A driverless indoor carrier for 300 kg has a low chassis and a raised frame for its deck. This post joins the two on each side near the front.

- Below it is a flat steel pad, 44 mm fore and aft by 90 mm across. The post's axis stands 21 mm outboard of the pad's centre.
- Above it is the flat underside of a 30 mm wide steel rail that runs fore and aft, 152 mm over the pad and centred on the post. The rail's edges are rounded to 4 mm, so the flat is 22 mm wide.
- The front suspension pivot lies 145 mm ahead of the post's axis and pushes up on the pad's base with up to 1360 N, so the post is bent as well as pressed.
- A small spring bracket sits on its rear face, 28 mm above the pad, and adds under 100 N.
- The load changes with every bump. Indoor air, 0 to 40 C.
- 400 a year.

Bending decides this post: 1360 N x 145 mm = 197 N m, against only 1360 N of direct load. A square tube suits that, gives flat faces for the rail and the bracket, and needs only a saw cut at each end and one drilled hole. I take S235, which welds to both neighbours.

The tube is 30 x 30, as wide as the rail, so the side welds run in line. At the top they fill the groove under the rail's rounded edges, which opens to 4 mm at the outside. It is cut to 152 mm. The wall is 3 mm with 6 mm outer corners.

Welding closes both ends, so a 5 mm vent in one face, at mid-length, lets the hot gas out. That face is a bent one, which makes the vent the weakest section: about 100 MPa there. A 2 mm wall would see about 130 MPa. That is still below yield, but it leaves less for the welds, which feel every bump.

The part in FreeCAD (millimetres):

```python
"""Upright, drawn lying down: x runs up from the pad, and the face with the vent, +z, is the rear one."""

import FreeCAD as App
import Part
from FreeCAD import Vector

SKIRT_Z = 48
LAYER_Z = 322
BASE_T = 4
BASE_TOP = SKIRT_Z + BASE_T
TUBE, VENT_D = 30, 5
UPRIGHT_WALL, UPRIGHT_R, UPRIGHT_PAD = 3, 6, (44, 90, 8)  # the front uprights carry the overhang of the front pivots
RAIL_UNDER = LAYER_Z - TUBE
PIVOT_L = 100
FRONT_CLEVIS = (PIVOT_L, 80)
FRONT_CLEVIS_TOP = BASE_TOP + FRONT_CLEVIS[1]
UPRIGHT_Z = FRONT_CLEVIS_TOP + UPRIGHT_PAD[2]


def rounded_bar(length, size, r):
    """Square bar along x, from 0, with its long edges rounded."""
    bar = Part.makeBox(length, size, size, Vector(0, -size / 2, -size / 2))
    return bar.makeFillet(r, [e for e in bar.Edges if e.BoundBox.XLength > length / 2])


def tube(length, wall, r, size=TUBE):
    """Square tube along x, from 0."""
    return rounded_bar(length, size, r).cut(rounded_bar(length, size - 2 * wall, r - wall))


UPRIGHT_L = RAIL_UNDER - UPRIGHT_Z
length = UPRIGHT_L
wall = UPRIGHT_WALL
r = UPRIGHT_R

post = tube(length, wall, r)
vent = Part.makeCylinder(VENT_D / 2, TUBE / 2, Vector(length / 2, 0, 0))

result = post.cut(vent)
Part.show(result)
```
